Behind a lead-lined square tube on a survey robot, this piece closes the end, stops the 3.4 kg lining from sliding out and carries the clamp of a 0.6 kg probe. Taking the tube's rear face, its centre line and the mounting plate's top as datum: the tube is 120 mm square and stands from 5 to 125 mm high, a meter lies directly above it, and the 47 mm probe passes through at 65 mm height; the mounting plate has M4 threads 17 mm behind the tube, 47 mm either side. The clamp is 16 mm thick and comes with three M4 x 20 screws, at 26 mm either side and 26 mm below the probe's axis, and at 26 mm to the left and 18 mm above it. Three are needed a year.

A stop with 1 g while reversing would push the lining against this piece with about 34 N, and the probe adds 6 N, so strength is easy. The clamp's threads decide the thickness. Its screws reach 4 mm past the clamp, and a 4 mm sheet gives them almost six turns of M4 without nuts inside the lead.

I cut it from aluminium 5052-H32, which takes the square bend with a 4 mm inside radius, then tap the three holes and paint it.

The plate is 120 mm wide and ends 125 mm up, flush with the tube and just under the meter. Its top corners are rounded to 4 mm. The probe's hole is 48 mm, 0.5 mm clear all round, so that only the clamp places the probe.

At the bottom a foot folds to the rear, where a driver reaches its two screws from above. It ends 23 mm behind the tube and is 112 mm wide.

CAD program (build123d, mm):

```python
"""Shield back."""

from build123d import *

CLEAR = {3: 3.4, 4: 4.5, 5: 5.5, 6: 6.6}
SHIELD_L = 119
SHIELD_W = 120
SHIELD_T = 3
PAD_T = 5
BACK_T, BACK_FOOT, BACK_FOOT_HALF, BACK_SCREW = 4, 23, 56, (17, 47)
CLAMP_SCREW = 26
PROBE_D = 47
X, Y, Z = Vector(1, 0, 0), Vector(0, 1, 0), Vector(0, 0, 1)
SIDES = (-1, 1)  # left, right
CUT = Mode.SUBTRACT


def at(point, way=Z, x=None):
    """The place at a point whose z runs along way."""
    return Plane(origin=point, x_dir=x, z_dir=way).location


def block(x0, x1, y0, y1, z0, z1, mode=Mode.ADD):
    with Locations(((x0 + x1) / 2, (y0 + y1) / 2, (z0 + z1) / 2)):
        Box(abs(x1 - x0), abs(y1 - y0), abs(z1 - z0), mode=mode)


def rod(d, z0, z1, mode=Mode.ADD):
    with Locations((0, 0, (z0 + z1) / 2)):
        Cylinder(d / 2, abs(z1 - z0), mode=mode)


def taper(d0, d1, z0, z1, mode=Mode.ADD):
    with Locations((0, 0, (z0 + z1) / 2)):
        Cone(d0 / 2, d1 / 2, z1 - z0, mode=mode)


def hole(d, depth, lead=0):
    """A hole down from each current place, with its lead-in."""
    rod(d, -depth, 0, CUT)
    if lead:
        taper(d, d + 2 * lead, -lead, 0, CUT)


def bend(start, end, out, up, t):
    """A square bend of inside radius t. start and end lie on the outer face where the flat stops; the sheet runs along out and turns to up."""
    a, b = Vector(start), Vector(end)
    revolve(Face(Wire.make_polygon([a, b, b + up * t, a + up * t])), Axis(a + up * 2 * t, out.cross(up)), 90)


BACK_BOLTS = [(SHIELD_L + BACK_SCREW[0], s * BACK_SCREW[1]) for s in SIDES]
CLAMP_BOLTS = [(s * CLAMP_SCREW, -CLAMP_SCREW) for s in SIDES] + [(-CLAMP_SCREW, CLAMP_SCREW - 8)]  # y, z from the probe's axis

t, axis = BACK_T, PAD_T + SHIELD_W / 2
with BuildPart() as back:
    block(0, t, -SHIELD_W / 2, SHIELD_W / 2, 2 * t, PAD_T + SHIELD_W)
    fillet(back.edges().filter_by(Axis.X).group_by(Axis.Z)[-1], SHIELD_T + 1)
    bend((0, -BACK_FOOT_HALF, 2 * t), (0, BACK_FOOT_HALF, 2 * t), -Z, X, t)
    block(2 * t, BACK_FOOT, -BACK_FOOT_HALF, BACK_FOOT_HALF, 0, t)
    with Locations(*[(x - SHIELD_L, y, t) for x, y in BACK_BOLTS]):
        hole(CLEAR[4], t)
    with Locations(at((t, 0, axis), X, Y)):
        hole(PROBE_D + 1, t)
        with Locations(*CLAMP_BOLTS):
            hole(4, t)

result = back.part
```
